This toothed wheel drives one rubber track of a slope mower. One turn must move the track 0.5 m. The track has a 50 mm pitch, and its cords, which keep that pitch, lie 6 mm outside the running face. Between its steel cores are openings 16 mm across the track and 27 mm along it; the band is 9 mm thick, and 24 mm with its lugs. The wheel centres on a hub's 34 mm spigot, against a 42 mm collar. Torque peaks at 82 N m, which is 1.03 kN at the cords, at up to 100 rpm, in mud, grass and stones. We need 600 a year.

Half a metre a turn at 50 mm pitch means ten teeth. The cords must run at 500 / 2π = 79.6 mm radius, so the root, on which the running face lies, is 6 mm less: 73.6 mm.

The teeth taper from about 21 mm at the root, in a 27 mm opening, to 12 mm at a 90 mm tip radius before rounding. They pass right through the 9 mm band and stop 7.6 mm short of the lugs' tops. Corners have 3 mm rounds, so a tooth finds its opening.

Plate of 12 mm leaves 2 mm each side in the opening. Even with 1.03 kN at its tip, a tooth sees about 20 MPa, so wear matters more than strength; I use S355. The outline is flat, and the laser cuts it whole.

Three kidney windows let mud out and save weight. The spokes between them are 25 mm wide. The 34.2 mm centre hole fits the spigot, for welding.

CAD program (build123d, mm):

```python
"""Sprocket."""

import math
from build123d import *

TRACK_PITCH = 50
CORD = 6
TEETH, SPROCKET_T, TIP_R = 10, 12, 90
ROOT_R = TEETH * TRACK_PITCH / 2 / math.pi - CORD
KIDNEY_R, KIDNEY_W, KIDNEY_ARC, KIDNEY_AT = 44, 24, 52, 100
HUB_SPIGOT = 34

with BuildPart() as sprocket:
    with BuildSketch() as outline:
        Circle(ROOT_R)
        with PolarLocations(0, TEETH, -90):
            Polygon((ROOT_R - 4, -11.5), (TIP_R, -6), (TIP_R, 6), (ROOT_R - 4, 11.5), align=None)
        fillet(outline.vertices(), 3)
        for k in range(3):
            with BuildLine(mode=Mode.PRIVATE) as kidney:
                CenterArc((0, 0), KIDNEY_R, KIDNEY_AT + 120 * k - KIDNEY_ARC / 2, KIDNEY_ARC)
            SlotArc(kidney.edge(), KIDNEY_W, mode=Mode.SUBTRACT)
        Circle(HUB_SPIGOT / 2 + 0.1, mode=Mode.SUBTRACT)
    extrude(amount=SPROCKET_T)

result = sprocket.part
```
